- Job: bottom of a hydro generator's oil bath, which also passes the thrust bearing's 250 kN to the drum round it. 50 a year, for 25 years.
- Heights are from the stator frame's top; bearings run anticlockwise.
- Drum: bore radius 527. Twelve ribs stand on the floor from radius 405 outward, at height 85.
- Standpipe: 220 outside, in the middle, foot at 53. A splash ring, 236 outside, is welded round it at height 275 before the floor is machined.
- Bearing seat: ring 540 outside, 250 bore, underside at 82; eight M12 screws at radius 250, from 22.5°.
- At radius 284: six M8 for a baffle, from 25°; three M8 for cooler stays, 18 clockwise of 135°, 225° and 315°.
- Drain pipe: 16 outside, radius 460, 235.4°.
- Oil valve at 315°: its pipe's 20.5 bore is centred at height 80 and must empty the bath.
- Water boss at 45°: underside at 86.
- Below: the shaft's 330 flange, top at 39, rises 4 when jacked.

The floor must carry 250 kN from the bearing seat out to the drum and hold oil for 25 years. It is 40 thick, which puts its underside at 45, 2 above the jacked flange. I estimate 150 MPa at the ribs' toes, still to be tested, so it is S355. The ring is flame-cut and turned to the drum's bore.

A recess 3 deep and 540 across centres the seat. It is a ring: inside radius 122 the plate keeps its full height, so the standpipe's weld has a shoulder to lie on. Recess and threads are cut after welding, when the plate has stopped moving.

All screw holes are blind. Those under the seat end 10 above the underside, so none can leak.

At the valve a well 40 wide reaches 60 inward. Its sole, at 67, lies nearly 3 below the pipe's bore, so the floor drains. The upper rim has an 8 bevel, which sinks the seam flush; the water boss passes only 1 above.

CAD program (CadQuery, mm):

```python
"""Bath floor. z = 0 is its underside, at height 45."""

import cadquery as cq

WELD_GAP = 0.05
DRUM_R, DRUM_T = 542, 15
BATH_R = DRUM_R - DRUM_T
FLOOR_T = 40
FLOOR_RECESS = 3
FLOOR_HOLE_L = 27
FLOOR_ISLAND_R, FLOOR_BEVEL = 122, 8  # the island carries the standpipe's fillet, and keeps the cutter 4 clear of the splash ring
STANDPIPE_D = 220
DRAIN_A = 235.4
DRAIN_PIPE_D = 16
SUMP_R = 460
VALVE_A = 315
WELL_L, WELL_W, WELL_DEPTH = 60, 40, 18  # the floor's lowest place, behind the valve
SEAT_R = 270
SEAT_BOLT_R = 250
PADS = 8
COOLER_A = 45
STAY_SCREW_Y = 18
BAFFLE_SCREW_R = 284


def around(count, first=0):
    return [first + 360 * k / count for k in range(count)]


GAP_AS = around(PADS, 180 / PADS)
STAY_AS = around(4, COOLER_A)[1:]
BAFFLE_SCREW_AS = around(6, 25)


def upright(angle, r=0, side=0):
    """A place with x pointing outward and z up."""
    return cq.Location((0, 0, 0), (0, 0, 1), angle) * cq.Location((r, side, 0))


floor = (
    cq.Workplane("XY")
    .circle(BATH_R - WELD_GAP)
    .circle(STANDPIPE_D / 2 + WELD_GAP)
    .extrude(FLOOR_T)
    .faces(">Z")
    .edges(cq.selectors.RadiusNthSelector(-1))
    .chamfer(FLOOR_BEVEL)  # for the seam, which lies flush under the water boss
)
floor = (
    floor.faces(">Z")
    .workplane(origin=(0, 0, FLOOR_T))
    .circle(SEAT_R)
    .circle(FLOOR_ISLAND_R)
    .cutBlind(-FLOOR_RECESS)
    .pushPoints([upright(a, SEAT_BOLT_R) for a in GAP_AS])
    .hole(12, FLOOR_RECESS + FLOOR_HOLE_L)
    .pushPoints([upright(a, BAFFLE_SCREW_R, -STAY_SCREW_Y) for a in STAY_AS])
    .hole(8, FLOOR_HOLE_L)
    .pushPoints([upright(a, BAFFLE_SCREW_R) for a in BAFFLE_SCREW_AS])
    .hole(8, FLOOR_HOLE_L)
    .pushPoints([upright(DRAIN_A, SUMP_R)])
    .hole(DRAIN_PIPE_D)
    .pushPoints([upright(VALVE_A, BATH_R)])
    .slot2D(2 * WELL_L, WELL_W)
    .cutBlind(-WELL_DEPTH)
)

result = floor
```
